This part roofs the drive box of a plastering machine that climbs two masts under falling mortar; 300 are needed a year. With x from the middle and y toward the wall from the mast centres, the box is 880 mm wide, its front lies at y −221 between corner posts whose outer faces are at x ±450 and y −235 and whose tops slope up at 45° to a point at the corner, 2.9 mm below the lid's top, and its rear wall, outer face at y 255, offers a foam strip and M6 threads at x 0 and ±369, y 237. On each side there pass through it a 60 × 80 mast at x 355 with a rack reaching y −60, a 6 mm lever at x 420 sweeping 38 mm about y 3, a wire loop 26 mm wide at x 420, sweeping from y −145 to −154, and a 12 mm rod at x 289, y −190; M5 screws come through at x 304 and 428, y ±58, and at x 291 and 389, y −80. The box holds 230 V gear, so the lid is earthed through an M5 stud under it at x −234, y −150. Bulkheads at x ±264 part the motor and the switchgear from the outer bays, which may get wet. The 230 V inlet's cores, which have no sheath, enter the right outer bay through the front wall at x 285 and cross it to the bulkhead.

Water and mortar must run off outside the box, so the lid is a shallow tray turned upside down. Rims 24 mm deep fold down at the front and both sides, flush with the corner posts. At the sides they hang 8.8 mm clear of the box walls, so drips fall clear of them. The doors stand 15 mm out from the walls and end 2 mm below the rims, so there the drips land on the doors' top edges, and the doors' foam gaskets must keep them out. The rear edge stays flat and is screwed down on the foam.

No machine load bends it, so 1.2 mm DC01 is enough. It is cut from one blank, with the rims cut back at 45° at the front corners, where the posts' points fill the gap. The earthing stud is welded on before the lid is powder coated, and its contact face is kept free of paint.

The openings follow what moves. Each mast with its rack gets one rectangle, 3 mm clear at every side, the levers a 10 × 48 mm slot, and the loops a 36 × 11 mm one. The rods get 12.6 mm holes, close enough to keep most grit out. The loops' slots stay open, and what falls through them lands in the outer bays. In the right one it can splash the inlet's cores, so these must be given a sheath from the front wall to the bulkhead. All are laser cut in the flat, which holds their positions to one another.

The part in OpenSCAD (millimetres):

```openscad
// Lid. Its top lies on z = 0.

$fn = 96;
eps = 0.05;

// clearance holes, ISO 273
CLEAR_5 = 5.5;
CLEAR_6 = 6.6;

MAST_X = 355;
MAST_W = 60;
MAST_D = 80;
RACK = 20;
RACK_X = 340;
BOX_W = 900;
BOX_FRONT = -235;
BOX_REAR = 255;
SKIN = 1.2;
LID_RIM = 24;
LID_SCREWS = [for (x = [-369, 0, 369]) [x, 237]];
LID_SLOT = [36, 11];
LID_SLOT_Y = -150;
MAST_PLATE_SCREWS = [for (x = [304, 428], y = [-58, 58]) [x, y]];
GREASER_Y = -88;
GREASER_SCREWS = [[-49, 8], [49, 8]];
STOP_ROD = [289, -190];
STOP_ROD_D = 12;
ARM_X = 420;
ARM_PIVOT = [3, 475];

x = BOX_W / 2;
edge = 2 * SKIN + 1;
bend = 2 * SKIN;
mitre = LID_RIM - bend;

// Children on the right and mirrored to the left.
module both() {
    for (s = [0, 1]) mirror([s, 0, 0]) children();
}

// A rectangle below y = 0 with its upper right corner rounded.
module blank(w, h, r) {
    hull() {
        translate([0, -h]) square([w - r, h]);
        translate([0, -h]) square([w, h - r]);
        translate([w - r, -r]) circle(r);
    }
}

// Section of a folded sheet, from the middle to the rim; the inside radius is one thickness.
module folded(reach) {
    difference() {
        blank(reach, LID_RIM, bend);
        translate([-eps, -SKIN]) blank(reach - SKIN + eps, LID_RIM, SKIN);
    }
}

// Slanted end of a rim.
module mitred(end) {
    polygon([
        [end + eps, -bend + eps],
        [end - mitre - eps, -LID_RIM - eps],
        [end + eps, -LID_RIM - eps]
    ]);
}

// A rectangle about a centre, with rounded corners.
module patch(centre, size, radius) {
    translate(centre) offset(r = radius) offset(delta = -radius) square(size, center = true);
}

module discs(centres, d) {
    for (c = centres) translate(c) circle(d = d);
}

module slot(centre, length, width) {
    translate(centre) hull()
        for (s = [-1, 1]) translate([s * (length - width) / 2, 0]) circle(d = width);
}

module openings() {
    both() {
        patch([MAST_X, -RACK / 2], [MAST_W + 6, MAST_D + RACK + 6], 3);
        patch([ARM_X, ARM_PIVOT[0]], [10, 48], 3);
        slot([ARM_X, LID_SLOT_Y], LID_SLOT[0], LID_SLOT[1]);
        discs(MAST_PLATE_SCREWS, CLEAR_5);
        discs([for (p = GREASER_SCREWS) [RACK_X, GREASER_Y] + p], CLEAR_5);
        discs([STOP_ROD], STOP_ROD_D + 0.6);
    }
    discs(LID_SCREWS, CLEAR_6);
}

module lid() {
    difference() {
        union() {
            // top with the side rims
            translate([0, BOX_REAR, 0]) rotate([90, 0, 0])
                linear_extrude(BOX_REAR - BOX_FRONT - edge) both() folded(x);
            // front rim
            rotate([90, 0, -90])
                linear_extrude(2 * (x - edge), center = true) folded(-BOX_FRONT);
        }

        // mitred front corners
        rotate([90, 0, -90])
            linear_extrude(BOX_W + 2 * eps, center = true) mitred(-BOX_FRONT - edge);
        both() translate([0, BOX_FRONT + SKIN + eps, 0]) rotate([90, 0, 0])
            linear_extrude(SKIN + 2 * eps) mitred(x - edge);

        translate([0, 0, -SKIN - eps]) linear_extrude(SKIN + 2 * eps) openings();
    }
}

lid();
```
